Two conveyor frames meet end to end, and a piece on each side must link their channel-shaped rails. It stays on the first rail and reaches into the second. Yearly need: 1,200, the same piece for left and right.

Lengths are from the first rail's end, heights from the rails' underside.

- The second rail starts at 2.5 mm. An M8 bolt goes through its web at 45 mm, 18 mm up.
- Both webs are flat from 5 mm up. The bottom flange's top is at 2.5 mm.
- Beside the second web there is 6.7 mm of room, up to a stand bolt's nut at 66 mm.
- An axle crosses above at 40.6 mm, its underside 41.6 mm up.
- On the first rail, an axle hole begins 31 mm back from the end. A welding torch must get round the piece there.
- Load: 1,380 N up or down at the bolt.
- Washed daily, handled with bare hands.

With 1,380 N at the bolt, 45 mm beyond the first rail, bending at that rail's end sets the thickness. The piece is 23 mm high there. In 5 mm 304 plate this gives 1,380 × 45/441 = 141 MPa; 3 mm plate would reach 235 MPa and yield. Five millimetres also passes the stand bolt's nut.

A flat plate has no left or right hand, so one laser-cut outline serves both sides. The tongue is 33 mm high, from 5 to 38 mm up, which clears the bend below it and the axle above. Its end slopes back by 25 mm, so that it enters under the axle with room to spare.

The part that laps the first rail is 30 mm long, so it ends short of the axle hole. Its lower edge steps up 10 mm, which leaves 12.5 mm over the flange for the torch.

The bolt hole is 9 mm, for some adjustment. All corners have a 3 mm radius, and tumbling takes off the sharp edges.

CAD program (CadQuery, mm):

```python
"""Coupler. A tongue that slides into the channel of the next section and is bolted to its web.

x = 0 is the first rail's end; y = 0 is the tongue's lower edge, 5 mm above the rails' underside.
"""

import cadquery as cq

COUPLER_Z, COUPLER_H, COUPLER_R = 5, 33, 3
COUPLER_REACH, COUPLER_SLANT = 70, 25
COUPLER_T, COUPLER_LAP = 5, 30  # thickness, and welded length on its own rail
COUPLER_STEP = 10  # the lap stands clear of the flange, so that the torch gets all round it
JOINT_HOLE_D, JOINT_Y, JOINT_Z = 9, 45, 18  # one M8 bolt a side joins two sections; Y is from the first rail's end, Z from the rails' underside

plate = (
    cq.Workplane("XY")
    .polyline([
        (-COUPLER_LAP, COUPLER_STEP), (0, COUPLER_STEP), (COUPLER_STEP, 0), (COUPLER_REACH, 0),
        (COUPLER_REACH - COUPLER_SLANT, COUPLER_H), (-COUPLER_LAP, COUPLER_H),
    ])
    .close()
    .extrude(COUPLER_T)
    .edges("|Z")
    .fillet(COUPLER_R)
    .faces(">Z")
    .workplane(origin=(JOINT_Y, JOINT_Z - COUPLER_Z, COUPLER_T))
    .hole(JOINT_HOLE_D)
)

result = plate
```
